In each of a robot's two track units, five of these tie the inner and outer frame plates together and carry the roller frames.
- Plates: 112 mm apart, with M6 countersunk screws from outside that reach 11 mm past each plate's inner face.
- Near each end an acetal bush of 12.2 mm bore sits on it, between 0.3 and 14.8 mm from the plate. Some bushes rock 5 degrees each way.
- Worst load: 800 N across, shared by the two bushes, taken 13 mm from the plates.
- The second screw is tightened when only the middle can be reached.
- Rollers come to about 12 mm from its axis.
- Grit and wash water. 3,000 a year.

The bushes call for a 12 mm journal, and strength leaves plenty over: 400 N × 13 mm on a 12 mm bar with an M6 hole gives about 33 MPa. Aluminium 6061 is therefore enough. It is soft against trapped grit, though, so the axle is hard anodised.

It is bright bar faced to 112 mm, because its length sets the distance between the plates. Both ends are tapped M6 with 14 mm of full thread, 3 mm more than the screws use.

With one screw tight, the axle would turn under the second. Two flats, 10 mm across and 12 mm long, are milled in the middle for a spanner. They lie well clear of the bushes and stay inside the bar's own diameter, so the rollers pass freely.

The model, in CadQuery:

```python
"""Frame axle."""

import cadquery as cq

PITCH = {3: 0.5, 4: 0.7, 5: 0.8, 6: 1, 8: 1.25}
EDGE = 0.5  # lead-in on turned pieces
BOX_Y = 124
PLATE_T = 5
INNER_OUT, SIDE_IN = BOX_Y + PLATE_T, 241
TRACK_GAP = SIDE_IN - INNER_OUT
AXLE_D = 12
AXLE_AF = 10
FLAT_L = 12
AXLE_TAP = 14


def drill_depth(size, depth):
    return round(depth + 3 * PITCH[size], 1)


def tapped(size, depth):
    """A blind tapped hole with the drill's point, from the origin toward -z."""
    d = size - PITCH[size]
    deep = drill_depth(size, depth)
    return (
        cq.Workplane("XZ")
        .polyline([
            (0, 0),
            (size / 2, 0),
            (size / 2, -depth),
            (d / 2, -depth),
            (d / 2, -deep),
            (0, -deep - 0.3 * d),
        ])
        .close()
        .revolve(360, (0, 0, 0), (0, 1, 0))
    )


def flats(across, z0, z1):
    """The cutters for two flats square to x."""
    x = (across + AXLE_D) / 2
    return (
        cq.Workplane("XY", origin=(0, 0, z0))
        .pushPoints([(x, 0), (-x, 0)])
        .rect(AXLE_D, 2 * AXLE_D)
        .extrude(z1 - z0)
    )


def tapped_bar(d, length, size, depth):
    tap = tapped(size, depth)
    return (
        cq.Workplane("XY")
        .circle(d / 2)
        .extrude(length)
        .faces("<Z or >Z")
        .edges()
        .chamfer(EDGE)
        .cut(tap.mirror("XY"))
        .cut(tap.translate((0, 0, length)))
    )


axle = tapped_bar(AXLE_D, TRACK_GAP, 6, AXLE_TAP).cut(
    flats(AXLE_AF, (TRACK_GAP - FLAT_L) / 2, (TRACK_GAP + FLAT_L) / 2)
)

result = axle
```
